Mains electronics in an air conditioner need a housing of their own, beside a coil that drips. It hangs upright. Take the centre of its back as zero, x right, y up, in mm.

Behind it is a plastic seat with screw bosses at (-27, 68) and (29, 58). The circuit board is 74 x 146 x 1.6, with holes for 2.9 screws at x ±32, y -68 and 52, and mains on its solder side. Two 8 mm cables come up from below at x 14 and 30, each in a bought bush with a neck of 12 diameter. Each bush has a flat along its whole length, 5 from the cable's axis, which lies against the cover. Five thin leads leave on the left, near y 28. A separate cover closes the front.

Free room: x -48 to 45, y -90 to 92, 50 deep. The housing must not feed a fire (IEC 60335-2-40). Boards are fitted by hand from the front. 200,000 a year.

Fire safety picks the material: flame-retardant ABS, rated V0. The box is a moulded tray of 84 x 160 x 44 mm with 2.4 mm walls, open to the front, so board and cables go in from one side.

Four posts 9 mm high hold the board, and keep its live solder side off the floor and the two mounting screws. About 31 mm remains between board and cover for the components.

All cable openings are notches from the rim, not holes. Bushes and leads are simply laid in, and the core forms the notches without slides. The two for the bushes are 12 mm wide and in the bottom wall; the one for the leads is 16 mm wide and in the left wall. None faces up, so drips from above can't fall in.

The cover's screw bosses stand outside the top and bottom walls, at y ±85, where they take no room from the board.

The model, in OpenSCAD:

```openscad
// Control box.

$fn = 96;
eps = 0.01;

WALL = 2.4;
DRAFT = 0.6;
SLOPE = tan(DRAFT);
// for 3.5 tapping screws
BOSS = 7.5;
BOSS_L = 13;
PILOT = 2.8;
CLEAR = 4;
// for 2.9 tapping screws
SMALL_BOSS = 6.5;
SMALL_PILOT = 2.3;
BOX_SCREWS = [[312, 248], [368, 238]];
BOX_AT = [339, -134, 180];
BOX = [84, 160, 44];
BOX_LUG = 85;
POST_H = 9;
BOARD_HOLES = [for (x = [-32, 32], y = [-68, 52]) [x, y]];
CORD_XS = [30, 14];
CORD_Z = BOX[2] - 5;
BUSH_R = 6;
CORNER_R = 4;

BOX_LUGS = [[0, -BOX_LUG], [0, BOX_LUG]];

// Children stand on the floor, pointing up.
module on_floor(places) {
    for (p = places)
        translate([p[0], p[1], WALL]) children();
}

// Children hang from the rim, pointing down.
module on_rim(places) {
    for (p = places)
        translate([p[0], p[1], BOX[2]]) mirror([0, 0, 1]) children();
}

// root extends the cone below its base.
module post(d = BOSS, length = BOSS_L, root = 0) {
    translate([0, 0, -root])
        cylinder(h = length + root,
                 r1 = d / 2 + SLOPE * root,
                 r2 = d / 2 - SLOPE * length);
}

module bore(pilot = PILOT, length = BOSS_L, root = 0) {
    r = (pilot - 0.1) / 2;
    translate([0, 0, -root])
        cylinder(h = length + root + eps,
                 r1 = r - SLOPE * root,
                 r2 = r + SLOPE * (length + eps));
}

// A notch for a cord bush, widening by the draft towards the rim.
module cord_notch(x) {
    z0 = CORD_Z - BUSH_R;
    z1 = 50;
    w0 = BUSH_R + SLOPE * (z0 - CORD_Z);
    w1 = BUSH_R + SLOPE * (z1 - CORD_Z);
    translate([x, -70, 0])
        rotate([90, 0, 0])
            linear_extrude(15)
                polygon([[-w0, z0], [w0, z0], [w1, z1], [-w1, z1]]);
}

// over extends the form above the rim.
module box_form(inset = 0, over = 0) {
    r = CORNER_R - inset;
    h = BOX[2] - inset;
    hull()
        for (sx = [-1, 1], sy = [-1, 1])
            translate([sx * (BOX[0] / 2 - CORNER_R), sy * (BOX[1] / 2 - CORNER_R), inset])
                cylinder(h = h + over, r1 = r - SLOPE * h, r2 = r + SLOPE * over);
}

module rib() {
    translate([-2.4 / 2, -BOX_LUG, BOX[2] - BOSS_L])
        cube([2.4, 2 * BOX_LUG, BOSS_L]);
}

module side_notch() {
    translate([-50, 20, CORD_Z - 5])
        cube([15, 16, 50 - (CORD_Z - 5)]);
}

module screw_holes() {
    for (s = BOX_SCREWS)
        translate([s[0] - BOX_AT[0], s[1] - BOX_AT[2], -eps])
            cylinder(h = WALL + 2 * eps, d = CLEAR);
}

module box() {
    difference() {
        union() {
            difference() {
                union() {
                    box_form();
                    rib();
                }
                box_form(WALL, over = eps);
                side_notch();
                for (x = CORD_XS) cord_notch(x);
            }
            on_rim(BOX_LUGS) post();
            on_floor(BOARD_HOLES) post(SMALL_BOSS, POST_H, root = eps);
        }
        on_rim(BOX_LUGS) bore(root = eps);
        on_floor(BOARD_HOLES) bore(SMALL_PILOT, POST_H);
        screw_holes();
    }
}

box();
```
